This arm pushes one microscope slide out of a magazine into a scanner's stage, and later draws it back. Y runs along the stroke from the front face of the carriage that carries the arm; Z is height above the magazine's floor support.

- The slide stands on edge, 75 to 76.2 mm long and up to 1.2 mm thick. Its front end is at Y 5.7 and its top at Z 29.
- Slides stand 4.3 mm apart. With the arm at rest they travel sideways past it and mustn't touch it.
- The magazine's end walls have a shoulder at Z 24, which the arm passes over.
- Two M3 screws from the carriage arrive at Y 4 and 10.5, Z 46.5. A rocking lever's pin, 3.03 mm thick, is pressed in at Y 17, Z 46.5.
- An inductive sensor looks at the arm's front end at Z 47.
- Force is about 12 N at most, either way.
- 120 a year.

One flat plate can do all of this, so the arm is laser cut from 3 mm stainless 304. The metal also gives the inductive sensor its target.

An 8 mm deep beam runs at Z 43 to 51. Two fingers, each 3 mm wide, hang from it to Z 24.8. That clears the magazine's shoulder by 0.8 mm and still overlaps the slide's ends by 4.2 mm. The gap between them runs from Y 4.7 to 82.3, so a 76.2 mm slide passes with 1.0 mm in front and 0.4 mm behind. At 3 mm thick, the arm leaves about 2 mm to the next slides.

With 12 N at a fingertip, stress at its root is 12 × 18.2/(3 × 3²/6) = 49 MPa, and it bends by 0.02 mm. The screw threads are cut in the plate itself, and the pivot hole is reamed to 3 mm for the press fit. Both are made in a jig after cutting.

CAD program (CadQuery, mm):

```python
"""Slide arm. Its y = 0 is at the brief's Y 42, so y is Y less 42; z is the brief's Z, and x = 0 is the middle of the plate's thickness."""

import cadquery as cq

TROUGH_HALF = 44
ARM_T = 3
BEAM_ZS = (43, 51)
FINGER_Z = 24.8
FINGER_GAP = (-37.3, 40.3)
FINGER_WIDTH = 3
ARM_SCREW_YS = (-38, -31.5)
PIVOT_Y = -25
PIVOT_Z = 46.5
HOME_PAD_H = 2
CARRIAGE_Y = HOME_PAD_H - TROUGH_HALF

(front, rear), (low, high) = FINGER_GAP, BEAM_ZS

# (y, z, radius)
corners = [
    (CARRIAGE_Y, high, 1),
    (CARRIAGE_Y, low, 0.8),
    (front - FINGER_WIDTH, low, 0.8),
    (front - FINGER_WIDTH, FINGER_Z, 1),
    (front, FINGER_Z, 1),
    (front, low, 1),
    (rear, low, 1),
    (rear, FINGER_Z, 1),
    (rear + FINGER_WIDTH, FINGER_Z, 1),
    (rear + FINGER_WIDTH, high, 3),
]

arm = cq.Workplane("YZ").polyline([c[:2] for c in corners]).close().extrude(ARM_T / 2, both=True)
for y, z, radius in corners:
    arm = arm.edges(cq.selectors.NearestToPointSelector((0, y, z))).fillet(radius)

# Threads at their major diameter
arm = (
    arm.faces(">X")
    .workplane(origin=(0, 0, 0))
    .pushPoints([(y, PIVOT_Z) for y in ARM_SCREW_YS])
    .hole(3)
)

# H7 hole, with a lead-in
arm = arm.faces(">X").workplane(origin=(0, PIVOT_Y, PIVOT_Z)).cskHole(3, 3 + 2 * 0.3, 90)

result = arm
```
